A pilot's camera hangs between two upright posts in the nose of a drone, held at each side by one of these parts.

Interfaces, from the post's axis:
- Round aluminium post, 5 mm across, 30 mm long between two decks, open at the top during assembly
- The camera's centre plane is 14 mm away, toward the other post. The camera is 20 mm wide.
- An M2 screw enters the camera's side 8.5 mm behind the post.

What it must do:
- Let the owner set the camera's height by hand, without tools, and its tilt about the M2 screws
- Hold that height in flight; the 10 g camera pulls with 0.3 N at full climb
- Serve the left and right sides with one design

Make 600 a year.

Height is set by sliding and held by friction, so the part is a sleeve on the post with an ear for the camera screw. PA12 powder printing makes both in one piece.

The bore is 4.7 mm on a 5 mm post. Nylon hardly stretches, so a 0.8 mm slit lets the sleeve spring open. I estimate 27 N of grip when new and about half later, far above 0.3 N. Chamfers at both ends of the bore help it onto the post.

The sleeve is 10 mm high, which leaves 20 mm of slide between the decks. Outside it has six flats, 6.8 mm across.

The ear is 1.6 mm thick, with a 2.2 mm hole 8.5 mm behind the post. Its camera face is 3.8 mm from the post's axis, so two brackets stand 20.4 mm apart and leave 0.2 mm a side. The part is symmetrical about its mid-height; turned over, it fits the other post.

CAD program (build123d, mm):

```python
"""Camera bracket. A sleeve for a nose standoff, with an ear for the flight camera's side screw; turned over, it fits the right side."""

from build123d import *

M2_CLEAR = 2.2
STANDOFF_D = 5
NOSE_POST = (14, -68.5)
SLEEVE_BORE, SLEEVE_D, LEAD_IN = STANDOFF_D - 0.3, 7.1, 0.4
SLIT_W = 0.8  # a stiff print can't stretch, so each sleeve is slit and springs open
BRACKET_H = 10
BRACKET_AF, BRACKET_CORNER_R = 6.8, 1.2  # its sleeve has six flats
CAMERA_W = 20.4
EAR_T, EAR_HOLE_Y, EAR_ROOT_R = 1.6, 8.5, 1

cheek = Plane.YZ.offset(CAMERA_W / 2 - NOSE_POST[0])
with BuildPart() as bracket:
    with BuildSketch() as sleeve:
        RegularPolygon(BRACKET_AF / 2, 6, major_radius=False, rotation=30)
        fillet(sleeve.vertices(), BRACKET_CORNER_R)
    extrude(amount=BRACKET_H / 2, both=True)
    with BuildSketch(cheek):
        Rectangle(EAR_HOLE_Y, BRACKET_H, align=(Align.MIN, Align.CENTER))
        with Locations((EAR_HOLE_Y, 0)):
            Circle(BRACKET_H / 2)
            Circle(M2_CLEAR / 2, mode=Mode.SUBTRACT)
    extrude(amount=EAR_T)
    crook = bracket.edges().filter_by(Axis.Z).sort_by_distance(cheek.offset(EAR_T).origin + (0, BRACKET_AF / 2))[0]
    fillet(crook, EAR_ROOT_R)
    Hole(SLEEVE_BORE / 2)
    chamfer([e for e in bracket.edges().filter_by(GeomType.CIRCLE) if abs(e.radius - SLEEVE_BORE / 2) < 0.01], LEAD_IN)
    Box(SLIT_W, SLEEVE_D, BRACKET_H, align=(Align.MIN, Align.MIN, Align.CENTER), mode=Mode.SUBTRACT)

result = bracket.part
```
